This rotor drives the inlet stage of a vacuum pump at 1,440 rpm and passes torque on to the next stage.

Datum: shaft axis and the drive-side end of the chamber, z = 0.
- Chamber: 110 mm long, 95 mm bore, its centre 7.5 mm below the axis. Sealing gap 0.04 mm at the top, end play 0.06 mm.
- Two opposed vanes, 7.92 mm thick and 28 mm high, must sink flush at the gap. Springs 4.5 mm in diameter push them apart at z 25 and 85.
- Plain iron bearings, 22 mm: z -20.5 to 0, and from 110 on. Total load 1,230 N.
- Vents meet the bearings at z -8 to -3 and 113 to 118; the oil must give off its air there.
- Lip seal for 22 mm at z -28.7 to -22.7.
- Coupling hub: 19 mm bore, 6 mm keyway, z -72 to -47.
- Next rotor: tongue 7.92 mm thick, z 131 to 136.
- Starting torque 12 Nm. 3,000 a year.

I turn the rotor from one C45 bar, harden the journals and grind journals and drum between centres, so they share one axis. The drum is 79.92 mm in diameter, which leaves the 0.04 mm gap, and 109.94 mm long.

The vane slots are 8 mm wide and stop 11.5 mm from the axis. A flush vane's root lies at 12 mm, so it has 0.5 mm to spare. A 23 mm web remains between the slots, crossed by two 5 mm spring holes.

The journals are 21.96 mm. Each has a groove 2 mm wide, 20 mm in diameter, under its vent, where the oil gives off its air. At the drive end the shaft drops to 19 mm for the hub, and a cone leads the seal's lip up to 22. At the keyway, 12 Nm makes about 16 N/mm² of shear on a 15.5 mm core.

The far end has an 8 mm slot for the tongue, 5 mm deep. Its centre hole is wider than the slot, so the grinding centre still finds a seat.

The part in OpenSCAD (millimetres):

```openscad
// HV rotor.

$fn = 192;
eps = 0.01;

HOUSING_L = 100;
RECESS = 28;
ADAPTOR_T = 22;
COLLAR_T = 11;
BORE = 95;
OFFSET = 7.5;
SEAL_GAP = 0.04;  // a 0.02 foil sets it at assembly, and half the bearings' 0.04 play adds the rest
END_PLAY = 0.06;
ROTOR_D = BORE - 2 * OFFSET - 2 * SEAL_GAP;
DRIVE_T = 22;
HV_L = 110;
HV_AT = DRIVE_T - RECESS;
BEARING_D = 22;
JOURNAL_D = 21.96;
NECK_D = 20;
DEGAS_LAND = 3;
DEGAS_W = 2;
HV_TAIL = 25.5;
TONGUE = 5;
HV_CENTRES = [3, 12];
SLOT_W = 8;
SLOT_ROOT = 11.5;
HV_SPRINGS = [-30, 30];
SPRING_HOLE = 5;
SHAFT_D = 19;
SHAFT_L = 40;
KEY_W = 6;
KEY_DEPTH = 3.5;
MOTOR_AT = -HOUSING_L - ADAPTOR_T - COLLAR_T;
HUB_L = 25;
HUB_GAP = 15;
KEY_L = 18;
MOTOR_HUB_AT = MOTOR_AT + SHAFT_L - HUB_L;
PUMP_HUB_AT = MOTOR_HUB_AT + 2 * HUB_L + HUB_GAP;
ROTOR_SHOULDER = PUMP_HUB_AT - HV_AT;
LEAD = tan(30);  // slope of the centre holes

// A round body from its outside [radius, z], less its grooves [diameter, from, to].
module turned(profile, grooves = []) {
    rotate_extrude()
        difference() {
            polygon(concat([[0, profile[0][1]]], profile, [[0, profile[len(profile) - 1][1]]]));
            for (g = grooves)
                translate([g[0] / 2, g[1]])
                    square([g[0], g[2] - g[1]]);
        }
}

function drum_profile(length) =
    let (a = END_PLAY / 2, b = length - END_PLAY / 2)
    [[JOURNAL_D / 2, a], [ROTOR_D / 2, a], [ROTOR_D / 2, b], [JOURNAL_D / 2, b]];

HV_ENDS = [ROTOR_SHOULDER - HUB_L, HV_L + HV_TAIL];
HV_PROFILE = concat(
    [
        [SHAFT_D / 2 - 0.8, HV_ENDS[0]],
        [SHAFT_D / 2 - 0.01, HV_ENDS[0] + 0.8],
        [SHAFT_D / 2 - 0.01, ROTOR_SHOULDER],
        [JOURNAL_D / 2, ROTOR_SHOULDER + 4]
    ],
    drum_profile(HV_L),
    [
        [JOURNAL_D / 2, HV_ENDS[1] - TONGUE],
        [NECK_D / 2, HV_ENDS[1] - TONGUE + 1],
        [NECK_D / 2, HV_ENDS[1]]
    ]
);
HV_GROOVES = [for (z = [-DEGAS_LAND - DEGAS_W, HV_L + DEGAS_LAND]) [NECK_D, z, z + DEGAS_W]];

// A centre hole going up from z = 0.
module centre_hole(depth) {
    translate([0, 0, -eps])
        cylinder(h = depth + eps, r1 = (depth + eps) * LEAD, r2 = 0);
}

module slotted_rotor(profile, length, springs, centres, grooves = []) {
    difference() {
        turned(profile, grooves);
        translate([0, 0, profile[0][1]])
            centre_hole(centres[0]);
        translate([0, 0, profile[len(profile) - 1][1]])
            mirror([0, 0, 1])
                centre_hole(centres[1]);
        for (side = [-1, 1])
            translate([side * (SLOT_ROOT + BORE / 2), 0, length / 2])
                cube([BORE, SLOT_W, length], center = true);
        for (s = springs)
            translate([0, 0, length / 2 + s])
                rotate([0, 90, 0])
                    cylinder(h = BORE, d = SPRING_HOLE, center = true);
    }
}

// DIN 6885 A, 6 x 6, on top of the shaft.
module keyway(z) {
    translate([0, SHAFT_D / 2 - KEY_DEPTH, z])
        rotate([-90, 0, 0])
            linear_extrude(KEY_W)
                hull()
                    for (side = [-1, 1])
                        translate([0, side * (KEY_L - KEY_W) / 2])
                            circle(d = KEY_W);
}

difference() {
    slotted_rotor(HV_PROFILE, HV_L, HV_SPRINGS, HV_CENTRES, HV_GROOVES);
    keyway(ROTOR_SHOULDER - HUB_L / 2);
    translate([-BEARING_D / 2, -SLOT_W / 2, HV_ENDS[1] - TONGUE])
        cube([BEARING_D, SLOT_W, TONGUE + eps]);
}
```
